A robot's lift is driven by a pinion on a rack, and one housing must hold pinion, motor plate and the rocker that presses the rack home. Datum: elbow axis and casting rim; x along the arm, y left, z up. The pinion lies along x at y 4.5, z 59, in two 28 × 8 mm bearings, with its teeth at x 280 to 300. Its 86 mm pulley runs at x 225.5. The motor plate needs M6 threads in the plane x = 212 at (y, z) −50, 24; −50, 52; and 47, 12. The rocker pivots on an 8 mm shoulder screw at y 39, z 76; its 92 N spring bears at x 290, z 8. The rim has M5 threads at (251, 51), (270, 51), (236, 51) and (238, −50), and 4 mm dowels at (260.5, 51) and (228, −51). Another belt runs below, and no foot may stand inside it. A 28 mm air cylinder stands upright at (269, −32), and its hose is tied to the housing's right side at x 230, z 58. An M4 set screw from above, at (261.5, 4.5), holds the spacer between the bearings. The rack pushes 680 N along and 370 N sideways. 400 yearly.

Pinion, rocker and rack must stay in line, so bearing bore, pivot and foot are cut in one set-up from a solid piece of 6061-T6. A bolted frame would add joints just where the mesh needs accuracy.

The core is a bearing block that ends at x = 277, close behind the teeth. Its 28 mm bore is 31 mm deep and ends on a 2 mm lip, so the bearings' centres stand 23 mm apart. The teeth push with √(680² + 370²) = 774 N, which puts 774 × 40 / 23 = 1.35 kN on the front one.

Behind the block, two legs reach back to the motor plate with the pulley between them. The left one is only 22 mm high, because the pulley swells over it. In front, a low cheek 9.5 mm thick holds the M10 thread for the spring's screw. The flat underside rests on the casting only near the sides, so the housing bridges the lower belt.

CAD program (build123d, mm):

```python
"""Pinion housing. A bearing block with two legs behind it, which pass the belt and carry the motor's plate, and a cheek in front for the rocker's spring.

x and y count from the elbow's axis, but z from 168 below the casting's rim: the housing's underside is z = 168.
"""

import math
from typing import NamedTuple
from build123d import *

PITCH = {3: 0.5, 4: 0.7, 5: 0.8, 6: 1, 8: 1.25, 10: 1.5, 12: 1.75}  # ISO 261 coarse threads
CLEAR = {3: 3.4, 4: 4.5, 5: 5.5, 6: 6.6, 8: 9}  # ISO 273 clearance holes
WAYS = {"+X": (1, 0, 0), "-X": (-1, 0, 0), "+Y": (0, 1, 0), "-Y": (0, -1, 0), "+Z": (0, 0, 1), "-Z": (0, 0, -1)}
CENTRE = ((0, 0),)
CUT = Mode.SUBTRACT
LEAD_IN = 0.5
TIGHT = 0.01
SLIP = 0.02


class Holes(NamedTuple):
    """Like holes, entered from the side `way` at `level`; points are in the other two coordinates."""
    kind: str  # drill, flat (a counterbore), ream, tap, tap through, or seat (bored, with a lead-in)
    d: float
    way: str
    level: float
    depth: float
    points: tuple = CENTRE

    def places(self, above=0):
        k, out = "XYZ".index(self.way[1]), Vector(WAYS[self.way])
        return [Plane(Vector(*p[:k], self.level, *p[k:]) + out * above, x_dir=(k > 0, k == 0, 0), z_dir=out).location for p in self.points]


OUTER_LENGTH = 350
TUB_RIM = 168
RACK_X = OUTER_LENGTH - 60
MODULE, PINION_TEETH = 1.5, 20
RACK_TIPS = 18
RACK_RIB_BACK = 31
RACK_PITCH_Y = RACK_TIPS + MODULE
PINION_AT = (RACK_PITCH_Y - MODULE * PINION_TEETH / 2, 227)
HOUSING_X, HOUSING_HALF, HOUSING_EAVES, HOUSING_TOP = (212, 244, 253, 277, 301), 57, 230, 252  # legs' ends, back, wing, bearing block, cheek
HOUSING_LEGS, LOW_LEG_TOP, BLOCK_SIDE, CHEEK_Y = (-43, 37), 190, -14, 47.5
ROLLER = (5, 10, 16, 12)  # NATR 5: bore, inner ring, outside, width
ROLLER_AT = (RACK_RIB_BACK + ROLLER[2] / 2, PINION_AT[1])
PIVOT_AT = (ROLLER_AT[0], ROLLER_AT[1] + 17)
PIVOT_D = 8
PIVOT_SUNK = 5
SPRING_AT = (35.5, 176)
BLOCK_TAPS = Holes("tap", 5, "+Z", TUB_RIM, 14, [(251, 51), (270, 51)])  # the pinion housing bridges the spline belt: no foot stands inside its loop
LEG_TAPS = BLOCK_TAPS._replace(points=[(238, -50), (236, 51)])
HOUSING_DOWELS = Holes("ream", 4 - TIGHT, "+Z", TUB_RIM, 7, [(260.5, 51), (228, -51)])
Z_PLATE_TAPS = Holes("tap", 6, "-X", HOUSING_X[0], 12, [(-50, 192), (-50, 220), (47, 180)])
PINION_BEARING = (12, 17.1, 28, 8)
PINION_SEAT = Holes("seat", PINION_BEARING[2], "+X", HOUSING_X[3], 31, [PINION_AT])
SPACER_TAP = Holes("tap through", 4, "+Z", HOUSING_TOP, 12, [(PINION_SEAT.level - PINION_SEAT.depth / 2, PINION_AT[0])])


def outline(*corners):
    """A polygon; a corner (u, v, r) is rounded."""
    with BuildSketch() as shape:
        add(Face(Wire.make_polygon([c[:2] for c in corners])))
        for u, v, r in (c for c in corners if len(c) > 2):
            fillet(shape.vertices().sort_by_distance((u, v, 0))[0], r)
    return shape.sketch


def oblong(x0, x1, y0, y1, r=0):
    return outline(*[(*c, r) if r else c for c in ((x0, y0), (x1, y0), (x1, y1), (x0, y1))])


def slab(sketch, start, end, mode=Mode.ADD, plane=Plane.XY, taper=0):
    extrude(plane.offset(start) * sketch, amount=abs(end - start), dir=plane.z_dir * math.copysign(1, end - start), taper=taper, mode=mode)


def drill(*patterns):
    for h in patterns:
        r = h.d / 2
        profile = [(r + LEAD_IN, 0), (r, -LEAD_IN), (r, -h.depth)] if h.kind == "seat" else [(r, 0), (r, -h.depth)]
        if h.kind in ("tap", "ream"):  # the drill goes on under a blind thread or reamed seat
            core, extra = (r - PITCH[h.d] / 2, 3 * PITCH[h.d]) if h.kind == "tap" else (r - 0.1, 1)
            profile += [(core, -h.depth), (core, -h.depth - extra)]
        cutter = Solid.revolve(Plane.XZ * outline((0, 0), *profile, (0, profile[-1][1])).face(), 360, Axis.Z)
        add([place * cutter for place in h.places()], mode=CUT)


def clearance(taps, way, level, depth):
    return Holes("drill", CLEAR[taps.d], way, level, depth, taps.points)


BLOCK_HOLES, LEG_HOLES = clearance(BLOCK_TAPS, "-Z", TUB_RIM, 38), clearance(LEG_TAPS, "-Z", TUB_RIM, 18)
BLOCK_SPOTS, LEG_SPOTS = (Holes("flat", 9.5, "+Z", top, top - TUB_RIM - h.depth, h.points) for h, top in ((BLOCK_HOLES, HOUSING_TOP), (LEG_HOLES, HOUSING_EAVES)))
HOUSING_SOCKETS = HOUSING_DOWELS._replace(d=4 + SLIP, way="-Z")
PINION_LIP = Holes("flat", 24, "+X", PINION_SEAT.level, PINION_SEAT.level - HOUSING_X[1], [PINION_AT])
PIVOT_SEAT = Holes("flat", PIVOT_D, "+X", PINION_SEAT.level, PIVOT_SUNK, [PIVOT_AT])
PIVOT_TAP = Holes("tap", 6, "+X", PIVOT_SEAT.level - PIVOT_SUNK, 13, [PIVOT_AT])
SPRING_TAP = Holes("tap through", 10, "+Y", HOUSING_HALF, HOUSING_HALF - CHEEK_Y, [(RACK_X, SPRING_AT[1])])
HOSE_TIE = Holes("drill", 4, "-Y", -HOUSING_HALF, HOUSING_HALF + HOUSING_LEGS[0], [(230, HOUSING_EAVES - 4)])
HOUSING_SECTION = ((-HOUSING_HALF, TUB_RIM), (HOUSING_HALF, TUB_RIM), (HOUSING_HALF, HOUSING_EAVES - 4), (44, HOUSING_TOP), (BLOCK_SIDE, HOUSING_TOP), (-36, HOUSING_EAVES, 12), (-HOUSING_HALF, HOUSING_EAVES))

legs, back, wing, block, cheek = HOUSING_X
half, (left, right) = HOUSING_HALF, HOUSING_LEGS
with BuildPart() as housing:
    slab(outline(*HOUSING_SECTION), legs, cheek, plane=Plane.YZ)
    slab(oblong(-half, BLOCK_SIDE, TUB_RIM, HOUSING_TOP), wing, block, CUT, Plane.YZ)
    for start, end, y0, y1 in ((legs, back, left, right), (block, cheek, -half, CHEEK_Y)):
        slab(outline((y0, TUB_RIM), (y1, TUB_RIM), (y1, LOW_LEG_TOP), (half, LOW_LEG_TOP), (half, HOUSING_TOP), (y0, HOUSING_TOP)), start, end, CUT, Plane.YZ)
    drill(PINION_LIP, PINION_SEAT, SPACER_TAP, PIVOT_SEAT, PIVOT_TAP, SPRING_TAP, Z_PLATE_TAPS, HOSE_TIE)
    drill(BLOCK_SPOTS, BLOCK_HOLES, LEG_SPOTS, LEG_HOLES, HOUSING_SOCKETS)

result = housing.part
```
